A shock absorber hangs from the motorcycle's frame by a U-shaped steel bracket. We need the threaded member that joins bracket and frame.

Datum is the inner face of the bracket's web. The web is 3 mm thick, of steel with 355 MPa yield, and has a 12.2 mm hole. The frame lug lies directly on it and is 15 mm thick. On top goes an M12 x 1.25 flange lock nut, 12 mm high, tightened to 50 N m.

Inside the bracket there is 22 mm of flat width between the bends. The shock's eye swings 12 mm from the datum.

No spanner fits inside, so the part must not turn while the nut is tightened. Riding presses the bracket against the lug. The greatest pull is the nut's, about 21 kN. Salt spray reaches everything. We need 20,000 a year.

The pull should go through a solid head, and something else should stop rotation. So the stud has a round head inside the bracket, projection welded to the web. The weld only resists turning.

It is cold headed from 23MnB4, a weldable boron steel, with a rolled thread. It is tempered to class 8.8 and zinc plated after welding. The 21 kN puts 21,000 / 92 mm² = 228 MPa in the thread, against a yield of 640 MPa.

The head is 20 mm across and 4 mm high, so it fits the flat and stays over 7 mm clear of the eye. Beneath it the weld ring, 15 to 18 mm in diameter, bears on the web with 21,000 / 78 mm² = 270 MPa, below the sheet's yield.

The stud stands 31 mm out of the web. Lug and nut take 27 mm, which leaves 4 mm, about three threads, for the lock. The thread starts 8 mm from the web, inside the lug, so the nut can always clamp.

CAD program (CadQuery, mm):

```python
"""Stud."""

import cadquery as cq

LINK_BOLT = (12, 1.25)
BRACKET_T = 3
STUD_L = 31
STUD_HEAD_D = 20
STUD_HEAD_L = 4
STUD_BEVEL = 1
WELD_RING = (15, 18, 0.4)  # the projection under the stud's head, as welded down

head, end = -WELD_RING[2], BRACKET_T + STUD_L
seat = cq.Workplane("XY", origin=(0, 0, head))

ring = seat.circle(WELD_RING[1] / 2).circle(WELD_RING[0] / 2).extrude(WELD_RING[2])
shank = seat.circle(LINK_BOLT[0] / 2).extrude(end - head)

result = (
    seat.circle(STUD_HEAD_D / 2)
    .extrude(-STUD_HEAD_L)
    .union(ring)
    .union(shank)
    .faces("<Z or >Z")
    .edges()
    .chamfer(STUD_BEVEL)
)
```
